This is the cover of a carrier's hull, and a scissor lift is screwed down through it.

Take the hull's middle as datum, x to the right, y forward. The hull is 624 wide and 1,656 long outside. A foam seal lies on its rim, with its outer edge 308 and 824 from the middle, and is to be held at 4.2 mm. Six bosses, 18 across with M10 threads, end level with the top of the pressed seal at x -195, 0 and 195, y ±765. The lift stands on 16 mm sleeves right above them. Its two side channels lie on the lid from y -780 to 780, between 255 and 295 from the middle.

Three M16 connectors pass through at (-70, 660), (-150, 400) and (100, 798), and an M8 aerial stud at (200, 798).

On the front wall a door stands 4 mm proud, with its top edge 21 mm below the hull's rim. Rain must not get in. Keep it light: the machine is over its mass target. 60 a year.

The lift's load goes from sleeve to boss, so the lid is only clamped between them and can be thin. The screws at its ends could not hold the long sides down on the foam; the lift's channels do that, close beside the seal. I choose 1.6 mm DC01, which folds cleanly. Against 2 mm it saves about 3.6 kg on 1.16 m2 of sheet.

It is a pan of 1,665 x 630 with all four edges turned down 24 mm. The lips stiffen the sheet and hang 18 mm below the hull's rim, so water drips off outside the seal. They end 3 mm above the door. Inside, the pan clears the hull by 1.4 mm at each side and 2.9 at each end.

The long lips lap over the short ones. The small openings at the folded corners lie outside the seal and need no weld.

Six 11 mm holes take the M10 screws with some play for the welded frames. The connectors get 16.2 and the aerial 8.2. All are cut by laser before folding, short edges first. They lie inside the foam seal, so the lift's sleeves, the connectors and the aerial are bedded in sealant.

The part in CadQuery (millimetres):

```python
"""Lid."""

import cadquery as cq

SIDES = ENDS = (-1, 1)
WELD_PLAY = 0.2  # gap between each end of a short lip and the long lip
FRAME_TUBE = (30, 50, 2, 3)
CLEAR = {3: 3.4, 4: 4.5, 5: 5.5, 6: 6.6, 8: 9, 10: 11, 20: 21}  # clearance holes by thread
LID_L = 1665
LID_W = 630
LID_LIP = 24
LID_T = 1.6
LID_SOCKETS, HOST_AT, AERIAL_AT = ((-70, 660), (-150, 400)), (100, 798), (200, 798)  # places on the lid
ROUND_HOLE = 16.2
AERIAL_HOLE = 8.2
LIFT_Y = 780
CROSS_Y = LIFT_Y - FRAME_TUBE[0] / 2  # middle of the frames' end tubes
BASE_SCREWS = (-195, 0, 195)


def folded(span, lip, thickness, plane):
    """Section of a sheet with both edges turned down; each bend has an inside radius of one thickness."""
    bend = 2 * thickness
    outer = span / 2
    inner = outer - thickness
    flat = outer - bend
    return (
        cq.Workplane(plane)
        .moveTo(-outer, -lip)
        .lineTo(-outer, -bend)
        .tangentArcPoint((-flat, 0), relative=False)
        .lineTo(flat, 0)
        .tangentArcPoint((outer, -bend), relative=False)
        .lineTo(outer, -lip)
        .lineTo(inner, -lip)
        .lineTo(inner, -bend)
        .tangentArcPoint((flat, -thickness), relative=False)
        .lineTo(-flat, -thickness)
        .tangentArcPoint((-inner, -bend), relative=False)
        .lineTo(-inner, -lip)
        .close()
    )


def pan(wide, long, lip, thickness):
    """A sheet with four edges turned down; its top is z = 0, and the long edges lap over the short ones."""
    bend = 2 * thickness
    sheet = folded(wide, lip, thickness, "XZ").extrude(long / 2 - bend, both=True)
    sheet = sheet.union(folded(long, lip, thickness, "YZ").extrude(wide / 2 - bend, both=True))
    long_lips = (
        cq.Workplane("XY", origin=(0, 0, -lip))
        .pushPoints([(side * (wide - thickness) / 2, 0) for side in SIDES])
        .box(thickness, long, lip - bend, centered=(True, True, False))
    )
    short_lips = (
        cq.Workplane("XY", origin=(0, 0, -lip))
        .pushPoints([(0, e * (long - thickness) / 2) for e in ENDS])
        .box(wide - 2 * (thickness + WELD_PLAY), thickness, lip - bend, centered=(True, True, False))
    )
    return sheet.union(long_lips).union(short_lips)


def lid_holes():
    """(x, y, diameter)"""
    return [*[(x, e * CROSS_Y, CLEAR[10]) for x in BASE_SCREWS for e in ENDS], *[(*p, ROUND_HOLE) for p in (*LID_SOCKETS, HOST_AT)], (*AERIAL_AT, AERIAL_HOLE)]


lid = pan(LID_W, LID_L, LID_LIP, LID_T)
for x, y, diameter in lid_holes():
    lid = lid.copyWorkplane(cq.Workplane("XY")).pushPoints([(x, y)]).hole(diameter)

result = lid
```
